Children will see, grab and drop this piece: the rear cover of a toy robot's backpack. It must look like smoked glass, with the circuit board showing dimly, and keep the cell out of reach without a tool.

Origin on the motor's axis at hip height; y rearward, z up, mm. It meets a tray at y 20.8, half-width 12.5, z -8.8 to 27.5. The tray takes 1.7 tapping screws, 5 long with 3.2 heads, at (x ±15.5, z 23.7) and (±14.1, -7.8). Its tower, x 4.3 to 11.5 with its front at y 18, is open behind and ends at z 39.2; an aerial inside reaches z 38.

The board's rear face is at y 19.9 and needs holding down. On it stand a slide switch at (-6.9, 6.6), with its body to y 23.4 and its lever, 1.5 wide and 2 high, to y 27.4, moving 1 up and down; and a charging socket at x 1.6, 4.3 wide, to y 23.2, open downward. We need 200,000 a year.

Smoked, see-through and hard to break points to polycarbonate, moulded in one piece with walls of about 1.1 mm. Three places need care to stay near that. Left solid, the end of the switch's housing below its recess would be 2.8 mm thick; a tower's cap up to z 41.3 would be 2.1 mm, and a socket's housing 9.6 mm wide would have sides of 2 mm. Such places cool slowly and may sink or hold voids, which show in clear plastic. So the end of the switch's housing is cored from inside to 1.1 mm, the cap's top lies at z 40.4, which makes it 1.2 mm thick, and the socket's housing is 7.7 mm wide, with sides of 1.1 mm.

Most of the back lies at y 24.7. Only the switch and socket need more room, so each gets its own raised housing and the rest stays slim. The switch's housing ends at y 28 with a recess 1.7 mm deep. The lever stands in that recess, just below its rim, where a finger reaches it. Its slot is 2.5 x 5 mm, enough for the travel. The rim also keeps a fall off the lever: it stands 0.6 mm higher, while switch, board and mouldings can vary by about 0.4 mm together. A rim at y 27.5 would stand only 0.1 mm higher, less than that.

Three posts stop 0.05 mm short of the board and keep it from lifting. They stand at the board's edges, clear of switch and socket.

Four ears take the screws through 1.1 mm of wall, with their heads sunk in wells, so the cover opens only with a screwdriver.

The cover also forms the tower's rear half and a cap from z 39.2 to 40.4. The cap reaches over the tray's half and closes the aerial in.

CAD program (FreeCAD, mm):

```python
"""Backpack cover."""

import math

import FreeCAD as App
import Part
from FreeCAD import Vector

WALL, THIN_WALL = 1.1, 1  # THIN_WALL only sets how far below the pack's top the tower's plinth starts
DRAFT = 1
SEAT = 0.1  # round trapped pieces
SCREW_CLEAR = 1.95
SCREW_WELL = 3.5
PACK = [(0, -8.8), (9.5, -8.8, 1), (12.5, -3.6, 1), (12.5, 27.5, 1.5), (0, 27.5)]
PACK_Y = (16, 20.8, 24.7)  # front, seam, back
TOWER_X, TOWER_Y, TOWER_Z, TOWER_R, PLINTH, PLINTH_Z = (4.3, 11.5), 18, (39.2, 40.4), 1.4, 0.7, (28.4, 29.4)
COVER_RIB_X, COVER_RIBS_Z = (8.6, 12), [(-4.2, 13.4), (16, PLINTH_Z[0])]
PACK_EARS, EAR_RING_D = [(15.5, 23.7), (14.1, -7.8)], 5.6
SWITCH_AT, SWITCH_BOX, SWITCH_BOX_Y = (-6.9, 6.6), [(-11.4, -4.6, 1.6), (-2.8, -4.6, 1.6), (-2.8, 13.2, 1.6), (-11.4, 13.2, 1.6)], 28
COVER_PANEL = [(7.2, 0), (7.2, 12.8), (0.8, 13), (-1.6, 11.2), (-1.6, 0)]
SOCKET_X = 1.6
SOCKET = (4.3, 4.4, 3.3)
BOARD_Y = 19.1
BOARD_T = 0.8
BOARD_POSTS = [(-9.4, 24.6), (9.4, 24.6), (-5.5, -5)]


def tan(degrees):
    return math.tan(math.radians(degrees))


def at_y(y):
    return lambda x, z: Vector(x, y, z)


def at_z(z):
    return lambda x, y: Vector(x, y, z)


def flipped(corners, sign=-1):
    return [(sign * c[0], *c[1:]) for c in corners]


def both(half):
    """The whole outline from a half that starts and ends on the middle line."""
    side = half[1:-1]
    start, end = ([] if tip[1] == near[1] else [tip] for tip, near in ((half[0], side[0]), (half[-1], side[-1])))
    return start + side + end + flipped(side[::-1])


def rect(a0, a1, b0, b1, r=0):
    return [(a0, b0, r), (a1, b0, r), (a1, b1, r), (a0, b1, r)]


def inset(corners, t):
    """The outline moved inward by t."""
    ring = [Vector(c[0], c[1], 0) for c in corners]
    turn = math.copysign(1, sum(a.cross(b).z for a, b in zip(ring, ring[1:] + ring[:1])))
    moved = []
    for k, corner in enumerate(corners):
        u, v = (ring[k] - ring[k - 1]).normalize(), (ring[(k + 1) % len(ring)] - ring[k]).normalize()
        p = ring[k] + Vector(0, 0, turn).cross(u + v) * (t / (1 + u.dot(v)))
        r = corner[2] if len(corner) > 2 else 0
        moved.append((p.x, p.y, r and max(r - math.copysign(1, turn * u.cross(v).z) * t, 0.2)))
    return moved


def outline(corners, at):
    """A wire of lines and corner arcs on the plane at."""
    ring, runs = [at(*c[:2]) for c in corners], []
    for k, corner in enumerate(corners):
        p, r = ring[k], corner[2] if len(corner) > 2 else 0
        a, b = ring[k - 1] - p, ring[(k + 1) % len(ring)] - p
        half = a.getAngle(b) / 2
        r = min(r, 0.49 * min(a.Length, b.Length) * math.tan(half))
        u, v = a.normalize(), b.normalize()
        runs.append([p + u * (r / math.tan(half)), p + (u + v).normalize() * (r / math.sin(half) - r), p + v * (r / math.tan(half))] if r else [p])
    edges = []
    for run, following in zip(runs, runs[1:] + runs[:1]):
        if len(run) == 3:
            edges.append(Part.Arc(*run).toShape())
        edges.append(Part.LineSegment(run[-1], following[0]).toShape())
    return Part.Wire(edges)


def blend(*outlines):
    """Feature: a ruled loft through the outlines."""
    return Part.makeLoft(list(outlines), True, True)


def rim(feature, y):
    """The edges of the feature's flat end at y."""
    return [e for e in feature.Edges if abs(e.CenterOfMass.y - y) < 1e-4]


def pad(start, end, corners, draft=DRAFT, edge=0):
    """Feature: the outline extruded from start to end, narrowing by the draft."""
    feature = blend(outline(corners, at_y(start)), outline(inset(corners, abs(end - start) * tan(draft)), at_y(end)))
    return feature.makeFillet(edge, rim(feature, end)) if edge else feature


def boss(start, end, centre, d, draft=DRAFT, edge=0):
    """Feature: a round boss of diameter d at start, narrowing by the draft."""
    foot, tip, length = at_y(start)(*centre), at_y(end)(*centre), abs(end - start)
    feature = Part.makeCone(d / 2, d / 2 - length * tan(draft), length, foot, tip - foot)
    return feature.makeChamfer(edge, rim(feature, end)) if edge else feature


def bore(start, end, centre, d):
    """Feature: a cored hole from its mouth at start."""
    return Part.makeCylinder(d / 2, end - start, at_y(start)(*centre), Vector(0, 1, 0))


def add(shape, *features):
    """The shape with the features joined on one by one."""
    for feature in features:
        shape = shape.fuse(feature).removeSplitter()
    return shape


def pack_ears():
    return [(side * x, z) for x, z in PACK_EARS for side in (1, -1)]


def ear_web(x, z, half):
    """The plan of the web from the backpack's corner to one ear."""
    root = (math.copysign(9.5, x), z + (0 if z > 0 else 2.6))
    along = Vector(x - root[0], z - root[1], 0).normalize()
    a, b = -along.y * half, along.x * half
    return [(root[0] + a, root[1] + b), (x + a, z + b), (x - a, z - b), (root[0] - a, root[1] - b)]


def chamfered(start, end, corners, bevel):
    """Feature: a drafted shell whose far edge is bevelled."""
    knee = end - bevel
    drawn = inset(corners, (knee - start) * tan(DRAFT))
    return blend(outline(corners, at_y(start)), outline(drawn, at_y(knee)), outline(inset(drawn, bevel), at_y(end)))


def tower_half(face, foot, top):
    """Features: one half of the tower, from the seam to its face, with the plinth at its foot."""
    seam, (x0, x1) = PACK_Y[1], TOWER_X

    def plan(grow, z):
        y = face + 0.4 * grow
        slope = (y - seam) * tan(DRAFT)
        return outline([(x0 - grow, seam), (x0 - grow + slope, y, TOWER_R), (x1 + grow - slope, y, TOWER_R), (x1 + grow, seam)], at_z(z))

    return [
        blend(plan(0, foot), plan(0, top)),
        blend(plan(PLINTH, PACK[-1][1] - THIN_WALL), plan(PLINTH, PLINTH_Z[0]), plan(0, PLINTH_Z[1])),
    ]


def cover_skin():
    _, seam, back = PACK_Y
    switch_x, switch_z = SWITCH_AT
    skin = chamfered(seam, back - 0.5, both(PACK), 1)
    skin = add(skin, chamfered(seam, back, both([(0, -8.4), (7.6, -8.4, 0.5), (7.6, 14), (9.2, 14), (9.2, 24, 0.5), (0, 24)]), 0.4))
    skin = add(skin, *tower_half(back, 22, TOWER_Z[0] + 0.5))
    for low, high in COVER_RIBS_Z:
        skin = add(skin, chamfered(seam, back + 0.2, rect(*COVER_RIB_X, low, high, 0.9), 0.7))
    skin = add(skin, chamfered(seam, back + 0.4, rect(SOCKET_X - 3.85, SOCKET_X + 3.85, -10, -2, 1), 0.6))
    skin = add(skin, pad(seam, SWITCH_BOX_Y, inset(SWITCH_BOX, -0.3), 2, edge=0.5))
    skin = skin.cut(pad(back - 0.35, back + 1, COVER_PANEL, -10))
    skin = skin.cut(pad(SWITCH_BOX_Y - 1.7, SWITCH_BOX_Y + 1, rect(switch_x - 2.9, switch_x + 2.9, switch_z - 5.6, switch_z + 5.6, 0.4), -5))
    skin = skin.cut(pad(back + 0.15, back + 1, [(SOCKET_X - 2, -8.6), (SOCKET_X + 2, -8.6), (SOCKET_X, -5.6)], 0))
    for x, z in pack_ears():
        skin = add(skin, boss(seam, back, (x, z), EAR_RING_D + 0.1, edge=0.25))
        skin = add(skin, pad(seam, seam + WALL + 0.4, ear_web(x, z, 2.4)))
        skin = skin.cut(bore(seam + WALL, back + 1, (x, z), SCREW_WELL + 0.1))
    cap = [(TOWER_X[0], TOWER_Y - 0.2, 1), (TOWER_X[1] + 0.05, TOWER_Y - 0.2, 1), (TOWER_X[1] + 0.05, back, 1.4), (TOWER_X[0], back, 1.4)]
    return add(skin, blend(outline(cap, at_z(TOWER_Z[0] + 0.05)), outline(cap, at_z(TOWER_Z[0] + 0.6)), outline(inset(cap, 0.9), at_z(TOWER_Z[1]))))


_, seam, back = PACK_Y
switch_x, switch_z = SWITCH_AT

room = chamfered(seam, back - 0.5 - WALL, inset(both(PACK), WALL), 0.5)
room = add(
    room,
    pad(seam, back - WALL, [(-7.9, 15), (-6.5, 13.9), (7.9, 13.9), (7.9, 23.3), (6.2, 23.3), (5.2, 22.9), (-7.9, 22.9)]),
    pad(seam, back - WALL, rect(TOWER_X[0] + WALL, TOWER_X[1] - WALL, 23, TOWER_Z[0], 0.4), 2),
    pad(seam, SWITCH_BOX_Y - 1.7 - WALL, inset(SWITCH_BOX, WALL - 0.3)),
    pad(seam, SWITCH_BOX_Y - WALL, rect(-10.5, -3.7, -3.7, switch_z - 5.6 - WALL, 0.8)),  # cores the housing's end below the recess
    pad(seam, back + 0.15 - WALL, rect(SOCKET_X - SOCKET[0] / 2 - 0.6, SOCKET_X + SOCKET[0] / 2 + 0.6, -12, -2.4)),
)
for low, high in COVER_RIBS_Z:
    room = add(room, pad(seam, back + 0.2 - WALL, rect(COVER_RIB_X[0] + WALL, COVER_RIB_X[1] - 1.2, low + 1.2, min(high - 1.2, 23.5), 0.4)))

cover = cover_skin().cut(room)
cover = cover.cut(pad(SWITCH_BOX_Y - 3, SWITCH_BOX_Y, rect(switch_x - 1.25, switch_x + 1.25, switch_z - 2.5, switch_z + 2.5), 0))
for x, z in BOARD_POSTS:  # hold the board down
    cover = add(cover, boss(back - 1, BOARD_Y + BOARD_T + SEAT / 2, (x, z), 1.8))
for ear in pack_ears():
    cover = cover.cut(bore(seam, seam + WALL, ear, SCREW_CLEAR))

result = cover.removeSplitter()
Part.show(result)
```
